- Conductor inside a 20 A breaker pole, from the bimetal's foot to the lug for the branch wire.
- Datum: the pole's line end (x) and back (y).
- Lug: 10 long, centred at x 94.5. Its slot is 10.4 wide and 2.15 high, with its floor at y 31. The wire is clamped directly onto this conductor by an M6 screw.
- Bimetal: 9 wide, its back face at x 63.5, its lower end at y 10. It is brazed on at the foot and must stand free from y 17 up.
- A magnet yoke stands round the bimetal from y 21.8 up, with its back at x 67.4. Don't touch it.
- A case wall, 2.5 thick, faces the yoke at x 70.4. It has a slot for an M3 screw at y 22, driven from the load end.
- The bimetal is calibrated at the factory; tightening the branch wire later mustn't shift it.
- 27,000 a year.

Calibration is the hard part: the installer's screw presses on the same piece of copper that carries the bimetal. So the strap is held between the two. An M3 thread in its riser lets a screw draw it against the case wall, and the wire's forces end there.

The strap is 10 × 2 copper, which fits the lug's slot. At 20 A it carries 20 / 20 = 1 A/mm², or 1.4 beside the thread. The 2 mm thickness gives four turns of M3.

From the lug it runs level, then turns down behind the yoke with 1 mm of air. Below the yoke it steps 4.9 forward to the bimetal's back. A straight riser would miss the bimetal by that much. The foot ends at y 10, level with the bimetal, and gives 4.4 of flat height for the braze. All bends have an inner radius of 1.6.

At 27,000 a year it is blanked from strip and folded on a multi-slide, then drilled 2.5 and tapped. The hole's edge is only 0.5 from the bend below it, so a hole pierced in the flat blank would be pulled out of round. It is tinned except where the bimetal is brazed.

CAD program (build123d, mm):

```python
"""Lighting load strap."""

import math
from build123d import *

TERMINAL_T = 2
TERMINAL_R = 1.6
CONDUCTOR_W = 10
LOAD_Y = 31
LOAD_LUG_X = 94.5
LOAD_LUG = (10, 18.5, 14)
LIGHTING = 31
BIMETAL_AT = (30.5, 10)
BIMETAL = (2, 53.8, 9)
JOGGLE_Y = 16.5
RISER_X = 37.4
CLAMP_Y = 22
BIMETAL_BACK = BIMETAL_AT[0] + BIMETAL[0]
CLAMP_SCREW = (3, 5)


def turned(point, angle, origin=(0, 0)):
    """The point turned by the angle, then counted from the origin."""
    c, s = math.cos(math.radians(angle)), math.sin(math.radians(angle))
    return origin[0] + c * point[0] - s * point[1], origin[1] + s * point[0] + c * point[1]


def heading(a, b):
    return math.degrees(math.atan2(b[1] - a[1], b[0] - a[0]))


def run(rise, angle):
    return rise / math.tan(math.radians(angle))


def folded(points, t, r=None):
    """The section of a folded sheet: points are the corners of one face, the metal lies to their left, r is the inner radius."""
    r = t if r is None else r
    ways = [heading(a, b) for a, b in zip(points, points[1:])]
    bends = [0] + [(b - a + 180) % 360 - 180 for a, b in zip(ways, ways[1:])] + [0]
    other = [turned((0, t / math.cos(math.radians(bend / 2))), way + bend / 2, p) for p, way, bend in zip(points, ways[:1] + ways, bends)]
    with BuildSketch() as section:
        Polygon(*points, *other[::-1], align=None)
        for p, q, bend in list(zip(points, other, bends))[1:-1]:
            for spot, radius in ((p, r + t * (bend > 0)), (q, r + t * (bend < 0))):
                fillet(section.vertices().sort_by_distance((*spot, 0))[0], radius)
    return section.sketch


def disc(x, y, r):
    with BuildSketch() as shape:
        with Locations((x, y)):
            Circle(r)
    return shape.sketch


def load_section(pivot):
    top, riser, foot = LOAD_Y + TERMINAL_T, pivot + RISER_X, pivot + BIMETAL_BACK
    return [(LOAD_LUG_X + LOAD_LUG[0] / 2, top), (riser, top), (riser, JOGGLE_Y + run(riser - foot, 60)), (foot, JOGGLE_Y), (foot, BIMETAL_AT[1])]


def load_strap_blank(pivot):
    with BuildPart() as strap:
        extrude(folded(load_section(pivot), TERMINAL_T, TERMINAL_R), amount=CONDUCTOR_W / 2, both=True)
    return strap.part


pivot = LIGHTING

with BuildPart() as strap:
    add(load_strap_blank(pivot))
    extrude(Plane.YZ.offset(pivot + RISER_X) * disc(CLAMP_Y, 0, CLAMP_SCREW[0] / 2), amount=TERMINAL_T, mode=Mode.SUBTRACT)  # M3

result = strap.part
```
